Two switchboard sections are bolted together with 20 mm between their steel side sheets. The main busbars cross this gap, and there they must be closed in all round.

Taking the middle of the bar group as datum, as seen from the side:

- The bars fill 125 mm to each side and 30 mm up and down.
- Both sheets have a window that reaches 160 mm to each side, 55 mm down and 46 mm up.
- Both have 9 mm holes for M8 coupling bolts: one 200 mm toward the front at datum height, one 208 mm toward the rear and 88 mm up.
- The sheets end 130 mm above the datum.
- The bolts must not draw the sheets together.
- Keep 10 mm of air to the bars, at 400 V.
- No opening that admits a 2.5 mm probe.
- The hoist limits the board's weight, so every kilogram counts.
- Quantity: one per board, 200 a year.

The gap needs a closed ring that also works as a spacer under two bolts. I make it in one piece, because strips would leave joints at the corners for a probe to enter.

It is routed from 20 mm GPO-3 laminate, the same as the gap, so the sheets bear on it when the bolts are tightened. The same ring in steel would be (458 × 193 − 320 × 101) × 20 mm = 1.12 million mm³, or 8.8 kg. In laminate it weighs about 2 kg.

The window matches those in the sheets, 320 × 101 mm with 5 mm corners. The bars pass 16 mm below its upper edge, 25 mm above its lower edge and 35 mm from its ends.

The outline, 458 × 193 mm, runs 25 mm past the window's lower edge and past the outermost bolt centres. Both 9 mm bolt holes thus lie in the ring itself. They are 417 mm apart, on either side of the window, and keep it from turning.

The model, in CadQuery:

```python
"""Bus collar.

x runs back from the front face of the sections' frames, y up from the floor, and z across the gap.
The middle of the bar group is at x = 690, y = 2070.
"""

import cadquery as cq

DEPTH = 1000
HEIGHT = 2200
SECTION_GAP = 20
SHEET = 2
POST_WEB = 50
RAIL_WEB = 80
FRAME_D, FRAME_H = DEPTH - SHEET, HEIGHT - SHEET
REAR_Y = FRAME_D - POST_WEB
RAIL_ZS = (RAIL_WEB / 2, FRAME_H - RAIL_WEB / 2)
RAIL_END = 50
RAIL_HOLE = 9
RAIL_END_YS = (POST_WEB + RAIL_END, REAR_Y - RAIL_END)
COLLAR_RIM = 25
BUS_WINDOW = (530, 2015, 850, 2116)
COLLAR_BOLTS = ((490, 2070), (240, 125))
COUPLING_BOLTS = (*((y, z) for y in RAIL_END_YS for z in RAIL_ZS), *COLLAR_BOLTS)


def patch(x0, y0, x1, y1, radius):
    """A plate with rounded corners, given by two corners."""
    return (
        cq.Workplane("XY")
        .moveTo((x0 + x1) / 2, (y0 + y1) / 2)
        .rect(x1 - x0, y1 - y0)
        .extrude(SECTION_GAP)
        .edges("|Z")
        .fillet(radius)
    )


window = BUS_WINDOW
bolts = [COUPLING_BOLTS[3], COLLAR_BOLTS[0]]

ys, zs = zip(window[:2], window[2:], *bolts)
result = (
    patch(min(ys) - COLLAR_RIM, min(zs) - COLLAR_RIM, max(ys) + COLLAR_RIM, max(zs) + COLLAR_RIM, 10)
    .cut(patch(*window, 5))
    .cut(cq.Workplane("XY").pushPoints(bolts).circle(RAIL_HOLE / 2).extrude(SECTION_GAP))
)
```
